Front cap of a camera pod; it carries window and camera, and comes off with them.
- Datum: the middle of the tube's end face.
- The tube is 90 × 100 mm outside with 25 mm corners, and has a 5 mm wall. It has 4.5 mm holes, 5 mm from its end, in the middle of top, bottom and one side. That side is the left on one pod and the right on the other; one cap should fit both.
- The window is 56 mm across and 3 mm thick, centred 5 mm above the middle, with a 1 mm rubber ring on each face, to be pressed to 0.8.
- A 2 mm camera bracket, 61 mm wide, presses the window from behind. Its M3 screws stand at ±25 mm, heights −18 and 27.
- The lens is up to 38 mm across, 4 mm behind the datum face.
- The cap is bedded in sealant on the tube, and its M4 screws are set with medium threadlocker.
- Damp air and wash water. 60 a year.

The cap has to seal a window and hold a camera in line, so I mill it from 6061 and powder coat its outside. Inside, spigot and threads are masked: a coat of 0.08 mm would take half of the spigot's play and most of the window's 0.1 mm.

Its face is 10 mm thick. From inside, a seat of 56.2 mm goes 4.6 mm deep: the window's 3 mm and two rings at 0.8. When the bracket lies flat on the cap, the squeeze is right. The opening is 48 mm, with a 2 mm chamfer outside, and leaves the 38 mm lens room to see past the edge. The M3 threads are blind, so no water comes in along them.

A spigot 10 mm long enters the tube with 0.15 mm of play all round. It is hollowed to 64 × 74 mm for bracket and camera, and its 7.85 mm wall holds the M4 threads. These run right through the wall, and the play is open, so here the water is kept out by sealant on rim and spigot and by the threadlocker on the screws.

There are threads on all four sides though each tube uses three. That way the same cap fits the left and the right pod.

The model, in FreeCAD:

```python
"""Pod front. The origin is the middle of the tube's end face; z points out of the pod, and y up."""

import FreeCAD as App
import Part
from FreeCAD import Vector

PITCH = {3: 0.5, 4: 0.7, 5: 0.8, 6: 1, 8: 1.25}
CORE = {3: 2.5, 4: 3.3, 5: 4.2, 6: 5, 8: 6.8}
LEAD_IN = 0.5
POD = (90, 100)
POD_R = 25
POD_WALL = 5
POD_CAP_T, POD_SPIGOT, POD_ROUND, POD_ROOM = 10, 10, 4, (64, 74)
EYE_D = 48
EYE_UP = 5
GLASS = (56, 3)
GASKET_T = 1


def centred(width, height, radius, z, depth):
    """A block with rounded corners, from z up."""
    block = Part.makeBox(width, height, depth, Vector(-width / 2, -height / 2, z))
    corners = [e for e in block.Edges if abs(e.CenterOfMass.z - z - depth / 2) < 0.01]
    return block.makeFillet(radius, corners)


def drill(shape, places, d, depth):
    for place in places:
        shape = shape.cut(Part.makeCylinder(d / 2, depth, place))
    return shape


def tap(shape, places, size, depth):
    """Blind tapped holes: the core runs two pitches further."""
    shape = drill(shape, places, size, depth)
    return drill(shape, places, CORE[size], depth + 2 * PITCH[size])


def seat(shape, place, d, depth):
    """A bore with its lead-in."""
    shape = drill(shape, [place], d, depth)
    return shape.cut(Part.makeCone(d / 2 + LEAD_IN, d / 2, LEAD_IN, place))


SHALLOW = 6
POD_SPIGOT_SIZE = [size - 2 * POD_WALL - 0.3 for size in POD] + [POD_R - POD_WALL - 0.15]
EYE = Vector(0, EYE_UP, 0)
EYE_DEPTH = GLASS[1] + 2 * 0.8 * GASKET_T
EYE_HOLES = [Vector(x, y, 0) for y in (-18, 27) for x in (-25, 25)]


def pod_cap():
    lid = centred(*POD, POD_R, 0, POD_CAP_T)
    rim = [e for e in lid.Edges if e.CenterOfMass.z > POD_CAP_T - 0.01]
    lid = lid.makeFillet(POD_ROUND, rim)
    spigot = centred(*POD_SPIGOT_SIZE, -POD_SPIGOT, POD_SPIGOT)
    shape = lid.fuse(spigot).removeSplitter()
    shape = shape.cut(centred(*POD_ROOM, 9, -POD_SPIGOT, POD_SPIGOT))
    # screw holes through opposite walls of the spigot
    z = -POD_SPIGOT / 2
    shape = shape.cut(Part.makeCylinder(4 / 2, POD[0], Vector(-POD[0] / 2, 0, z), Vector(1, 0, 0)))
    return shape.cut(Part.makeCylinder(4 / 2, POD[1], Vector(0, -POD[1] / 2, z), Vector(0, 1, 0)))


cap = pod_cap()
cap = seat(cap, EYE, GLASS[0] + 0.2, EYE_DEPTH)
cap = drill(cap, [EYE], EYE_D, POD_CAP_T)
cap = cap.cut(Part.makeCone(EYE_D / 2, EYE_D / 2 + 2, 2, EYE + Vector(0, 0, POD_CAP_T - 2)))
cap = tap(cap, EYE_HOLES, 3, SHALLOW)

result = cap.removeSplitter()
Part.show(result)
```
